The suction fan of a robot vacuum cleaner turns in a scroll that is open at the top; this part closes it, lets the air in and carries the motor. From the fan's axis (x left, y rearward), the scroll's inside follows quarter circles of 39.8, 44.4, 49 and 53.6 mm, their centres at the corners of a 4.6 mm square, to an outlet between x 34 and 55.9 that ends at y 45.5; its walls are 1.6 thick, with screw bosses at -35.7, 31; -40.2, -32; 42.3, -37.7; and 59.3, 30. The fan wheel's eye is 38 across, 0.7 below the scroll's rim, and the motor, 28 across and 46 g, has an 8 mm boss and two M2.5 holes 17 apart. A ceiling 4.5 above the rim takes a foam ring, 49 by 39 and 3.5 thick, in between, and the motor's two leads, 1.2 thick, run out under this ring, 35° forward of the x axis; 60,000 are built a year.

Motor and inlet both want the middle of the cover, so the motor stands inside the inlet. Air passes through a ring between radius 14 and 19 mm. Four spokes, 4 mm wide, hold the motor's seat and leave about 440 mm² open. One of them lies under the motor's leads.

A flat ABS plate, 2 mm thick, does the rest. It leaves 2.5 mm up to the ceiling, so the foam ring is squeezed by 1 mm, and the plate gives it an unbroken land round the eye, crossed only by the two leads, over which the foam closes. Even with the full 550 Pa under its roughly 79 cm², the air would lift the plate with only about 4 N, which four small screws hold easily.

The outline follows the outside of the scroll's walls, with a round ear at each screw. Holes for the motor's boss and its two screws come out of the same mould, so the motor's position doesn't depend on a second operation. The mould is flat and needs no slides, and the gate sits on the outer edge, away from the sealing face.

CAD program (CadQuery, mm):

```python
"""Fan cover. The fan's axis is at x 0, y 27, and the scroll's rim at z 20.5."""

import math
import cadquery as cq

WALL = 2
THIN = 1.6
FAN_Y = 27
SCROLL_Z = 20.5
SCROLL_R, SCROLL_STEP, TONGUE_ANGLE, OUTLET_X, OUTLET_Y = 39.8, 2.3, 33, 34, 72.5
EYE_R = 19
FAN_MOTOR = (28, 17)
FAN_HOLES = 17
FAN_SCREWS = [(-35.7, 58), (-40.2, -5), (42.3, -10.7), (59.3, 57)]
SCREW_HOLE = 2.6


def scroll_plan(wall):
    """The outside of the fan's spiral of four quarter circles and its outlet."""
    centres = [(x * SCROLL_STEP, FAN_Y + y * SCROLL_STEP) for x, y in ((-1, 1), (-1, -1), (1, -1), (1, 1))]
    start = TONGUE_ANGLE + 3

    def on_arc(k, angle):
        r = SCROLL_R + wall + 2 * SCROLL_STEP * k
        a = math.radians(angle)
        return (centres[k][0] + r * math.cos(a), centres[k][1] + r * math.sin(a))

    tongue, mouth = on_arc(0, start), on_arc(3, 360)
    plan = cq.Workplane("XY", origin=(0, 0, SCROLL_Z)).moveTo(*tongue)
    for k in range(4):
        first = start if k == 0 else 90 * k
        last = 90 * (k + 1)
        plan = plan.threePointArc(on_arc(k, (first + last) / 2), on_arc(k, last))
    return (
        plan.lineTo(mouth[0], OUTLET_Y + wall)
        .lineTo(OUTLET_X - wall, OUTLET_Y + wall)
        .lineTo(OUTLET_X - wall, tongue[1])
        .close()
    )


FAN_LEAD_ANGLE = -35


def make_fan_cover():
    """Roofs the scroll and carries the motor in its inlet."""
    rim = cq.Workplane("XY", origin=(0, 0, SCROLL_Z))
    eye = cq.Workplane("XY", origin=(0, FAN_Y, SCROLL_Z))

    ears = rim.pushPoints(FAN_SCREWS).circle(3.6).extrude(WALL)
    screw_holes = rim.pushPoints(FAN_SCREWS).circle(SCREW_HOLE / 2).extrude(WALL)
    cover = scroll_plan(THIN).extrude(WALL).union(ears).cut(screw_holes)

    # The inlet is a ring, parted by the four arms that carry the motor
    arms = eye.polarArray(EYE_R - 2, FAN_LEAD_ANGLE, 360, 4).rect(10, 4).extrude(WALL)
    inlet = eye.circle(EYE_R).circle(FAN_MOTOR[0] / 2).extrude(WALL).cut(arms)
    shaft_hole = eye.circle(4.1).extrude(WALL)
    motor_holes = eye.rarray(FAN_HOLES, 1, 2, 1).circle(1.4).extrude(WALL)
    return cover.cut(inlet).cut(shaft_hole).cut(motor_holes)


result = make_fan_cover()
```
